This panel closes the top of the tunnel between the two hulls of a 45 kg test catamaran, and is the floor of the shallow bridge above.

- It runs from 900 to 1,994 mm aft of the stem, with its underside level.
- The hulls' inner planks are 3 mm thick. Their wet faces meet the panel 111.3 mm from the centre plane at the fore end and 107.8 mm at the after end, in straight lines.
- Behind each plank an 8 mm wide wooden strip offers a glue face.
- Cross frames stand on the panel every 180 mm, and three 20 mm square tubes are bonded to it.
- Load: 100 N from a hand, anywhere; wave slap from below.
- Wet on the underside, later sheathed and painted.
- Two needed each year.

The surface is flat and its edges are straight, so a laser-cut plywood sheet makes it in one piece, 1,094 mm long.

It covers the tunnel, both planks' top edges and the full 8 mm of the strips behind them. That makes it 245 mm wide at the fore end and 238 mm aft. The slight taper follows the planks, so the glue land stays the same width all along.

Thickness comes from the hand load between frames. Taking a strip as wide as the 176 mm clear span, 100 x 176 / 4 = 4,400 N mm on a section modulus of 264 mm³ gives 17 MPa at 3 mm. A 2 mm sheet would see 38 MPa, too near plywood's limit.

There are no holes. Everything above is glued on, so the wet side stays unbroken.

CAD program (FreeCAD, mm):

```python
"""Tunnel roof."""

import math
import FreeCAD as App
import Part
from FreeCAD import Vector

LENGTH = 2000
HULL_Y = 235  # centre plane of each hull
HALF = 125  # half breadth of a hull at the knuckle
CHINE_HALF = 110
CHINE_Z = 104
KNUCKLE_Z = 256
RISE = 1 / 30  # chine and knuckle climb toward the bow at this slope
SHEER_LIFT = 14
JOINT_X = 900  # routed bows ahead of it, planks on frames behind it
PLANK = 3
FLARE = (HALF - CHINE_HALF) / (KNUCKLE_Z - CHINE_Z)
TRANSOM_T = 6
TRANSOM_X = LENGTH - TRANSOM_T
TUNNEL_Z = 279
BATTEN_W = 8


def plate(points, thickness):
    wire = Part.makePolygon([Vector(x, y, 0) for x, y in points + points[:1]])
    return Part.Face(wire).extrude(Vector(0, 0, thickness))


def bow(x):
    """0 at the joint and behind it, 1 at the stem."""
    return max(JOINT_X - x, 0) / JOINT_X


def knuckle_z(x):
    return KNUCKLE_Z + (LENGTH - x) * RISE + SHEER_LIFT * bow(x) ** 2


PLANK_Y = PLANK * math.hypot(1, FLARE)  # the leaning planks, measured level


def plank_tunnel_y(x, z):
    """Wet face of the starboard tunnel plank."""
    return HULL_Y - HALF + FLARE * (knuckle_z(x) - z)


def tunnel_roof_half(x):
    return plank_tunnel_y(x, TUNNEL_Z) + PLANK_Y + BATTEN_W


corners = [(x, s * tunnel_roof_half(x)) for x, s in ((JOINT_X, -1), (TRANSOM_X, -1), (TRANSOM_X, 1), (JOINT_X, 1))]

result = plate(corners, PLANK)
Part.show(result)
```
